Background: a small linear drive lies across the palm of a robotic hand and swings the thumb. This part anchors its tail to the palm frame.

Requirements (x across the palm, y toward its back, z up from the wrist):
- Pivot axis along z at x 28.4, y −11.5. The drive's tail lug is 5 mm square and lies at z 58 to 63. It turns on a hardened pin, 2.49 mm in diameter and 10.2 mm long. A screw in each end of the pin, with a head 3.2 mm wide, keeps it in place.
- The drive's case starts 3 mm from the pivot and runs toward −x. It is 11.4 mm deep in y, reaches down to z 54.3, and tips by up to 3.2° toward the frame.
- The frame offers a flat face at y −2.8, above z 48. From about z 60 up, between x 16 and 29, this face is open for a finger's drive, which up to z 66 stays at least 0.13 mm behind it.
- Thrust: 213 N along x, in both directions.
- The pin must come out again for service.
- Quantity: 1,000 a year.

The pin wants support on both sides of the drive's lug, so this is a fork with two lugs, each 2.55 mm thick, milled in one piece with its foot. They leave the tail 0.05 mm at each side and together span the pin's 10.2 mm. The lugs are rounded to 2.5 mm about the pivot, which keeps them clear of the case, by about 0.2 mm where it tips most. The bore is 2.5 mm, a slip fit, so that the pin can be drawn.

Each lug takes half the thrust, 6.7 mm out from the foot: 106.5 × 6.7 / (2.55 × 5² / 6) = 67 MPa. That is little for 7075. The upper lug stands mostly over the frame's opening, so the foot carries its moment down in torsion, through a section 8.6 mm wide and 2 mm thick: 106.5 × 7.7 / (0.28 × 8.6 × 2²) = 85 MPa, which is little too.

The foot is only 2 mm thick, because the tipped case comes down to about that distance from the frame. It runs toward −x below the case, where there is room for two countersunk M2 screws at z 52. A 2 mm dowel between them takes the thrust. This acts 8.9 mm above the dowel, so the screws, 11.5 mm apart, keep the foot from turning: 213 × 8.9 / 11.5 = 165 N across each, or about 92 MPa in an M2's core of 1.79 mm², which their seated heads and shanks can bear.

The model, in build123d:

```python
"""Tail fork."""

from build123d import *

ADD = Mode.ADD
CUT = Mode.SUBTRACT
THUMB_HEIGHT = 64
SWING_TAIL = (28.4, -11.5)
PIN = 2.5
PIN_LENGTHS = {"Tail pin": 10.2, "Finger pin": 12.6, "Cover spacer": 9, "Thumb pin": 16.4}
DOWEL = 2
TIGHT = -0.01
LEVER_Z = -3.5
FORK_SCREWS, FORK_DOWEL, FORK_FOOT = [(14, 52), (25.5, 52)], (19.8, 51.6), 2
TAIL_LUG = 5
FRAME_WEB = -2.8


def across(axis, at):
    """The sketch plane square to an axis; it shows (y, z), (x, z) or (x, y)."""
    return {"x": Plane.YZ.offset(at), "y": Plane.XZ.offset(-at), "z": Plane.XY.offset(at)}[axis]


def outline(*corners):
    """A polygon; a third number rounds that corner."""
    with BuildSketch() as sketch:
        Polygon(*[corner[:2] for corner in corners], align=None)
        for a, b, radius in (corner for corner in corners if len(corner) == 3 and corner[2]):
            fillet(sketch.vertices().sort_by_distance((a, b, 0))[0], radius)
    return sketch.sketch


def oblong(a0, a1, b0, b1, radius=0):
    return outline((a0, b0, radius), (a1, b0, radius), (a1, b1, radius), (a0, b1, radius))


def discs(d, *centres):
    with BuildSketch() as sketch:
        with Locations(*(centres or [(0, 0)])):
            Circle(d / 2)
    return sketch.sketch


def prism(sketch, axis, start, end, mode=ADD):
    extrude(across(axis, start) * sketch, end - start, dir=[float(axis == name) for name in "xyz"], mode=mode)


def holes(d, centres, axis, start, end):
    prism(discs(d, *centres), axis, start, end, CUT)


def lug(x, y, radius):
    """The plan of a lug that stands out from the frame's web."""
    return outline((x - radius, FRAME_WEB), (x - radius, y - radius, radius - 0.01), (x + radius, y - radius, radius - 0.01), (x + radius, FRAME_WEB))


level, half, x, heel, wide = THUMB_HEIGHT + LEVER_Z, TAIL_LUG / 2, SWING_TAIL[0], FORK_SCREWS[0][0] - 3, PIN_LENGTHS["Tail pin"] / 2
with BuildPart() as fork:
    prism(lug(*SWING_TAIL, half), "z", level - wide, level + wide)
    prism(oblong(20, 35, level - half - 0.05, level + half + 0.05), "y", -20, FRAME_WEB, CUT)
    prism(outline((heel, 49, 1), (x, 49, 1), (x + half, level - wide), (x + half, level + wide), (x - half, level + wide), (heel, 55, 2)), "y", FRAME_WEB - FORK_FOOT, FRAME_WEB)
    holes(PIN, [SWING_TAIL], "z", level - wide, level + wide)
    holes(DOWEL + TIGHT, [FORK_DOWEL], "y", FRAME_WEB - FORK_FOOT, FRAME_WEB)
    with Locations(*[Pos(x, FRAME_WEB - FORK_FOOT, z) * Rot(90, 0, 0) for x, z in FORK_SCREWS]):
        CounterSinkHole(1.1, 2.25, 3, 90)

result = fork.part
```
